Under a farm drone, a spinning disc throws granules of up to 5 mm over a band several metres wide. It is screwed from below to a hub with a 36 mm flange and three M3 threads on a 26 mm circle. From the flange's face, two chutes of 40 mm bore end 35.5 mm above, centred 52 mm to either side of the shaft. On one side, a guard's inner wall stands 114.5 mm from the shaft. The motor gives 0.06 N m at 600 rpm, and the granules arrive at 2.6 kg a minute. Fertiliser dust, damp and stray stones are to be expected. The firm builds fifty aircraft a year.

Throwing distance comes from rim speed, and the guard limits the diameter. At 206 mm the disc leaves 11.5 mm to the guard, room for two granules side by side, so none is jammed there. At 600 rpm the rim runs at 6.5 m/s. Bringing 0.043 kg/s up to that speed takes 0.043 x 63 x 0.103² = 0.03 N m, half of what the motor gives.

Six straight vanes, 2 mm thick, stand 23.5 mm above the plate and pass 12 mm under the chutes. They begin 22 mm from the shaft, clear of the hub's flange and inside the chutes' nearest edge at 32 mm, so every granule lands among them. They end 1 mm short of the rim.

I print plate and vanes as one piece in PA12 powder. It cannot rust in fertiliser, and fifty a year do not justify a mould. The plate is 2.5 mm thick, with three 3.4 mm holes for the hub's screws.

CAD program (build123d, mm):

```python
"""Spreader disc. z = 0 is the plate's underside; the hub's flange sits on its top, at z = 2.5."""

import math
from build123d import *

CLEAR = {3: 3.4, 4: 4.5, 5: 5.5}
DISC_D = 206
DISC_T = 2.5
VANES = 6
VANE_T = 2
DISC_FLANGE = (36, 5)
DISC_PCD = 26
CUT = Mode.SUBTRACT


def polar(radius, angle):
    return radius * math.cos(math.radians(angle)), radius * math.sin(math.radians(angle))


def bolt_circle(d, count, start=45):
    return [polar(d / 2, start + 360 / count * k) for k in range(count)]


def posts(d, points, z0, z1, mode=Mode.ADD):
    with Locations(*[(x, y, (z0 + z1) / 2) for x, y in points]):
        Cylinder(d / 2, abs(z1 - z0), mode=mode)


def holes(d, points, z0, z1):
    posts(d, points, z0, z1, CUT)


def block(xs, ys, zs, mode=Mode.ADD):
    with Locations((sum(xs) / 2, sum(ys) / 2, sum(zs) / 2)):
        Box(abs(xs[1] - xs[0]), abs(ys[1] - ys[0]), abs(zs[1] - zs[0]), mode=mode)


ORIGIN = [(0, 0)]

with BuildPart() as disc:
    posts(DISC_D, ORIGIN, 0, DISC_T)
    with PolarLocations(0, VANES):
        block((DISC_FLANGE[0] / 2 + 4, DISC_D / 2 - 1), (-VANE_T / 2, VANE_T / 2), (0, 26))
    holes(CLEAR[3], bolt_circle(DISC_PCD, 3, 0), 0, DISC_T)

result = disc.part
```
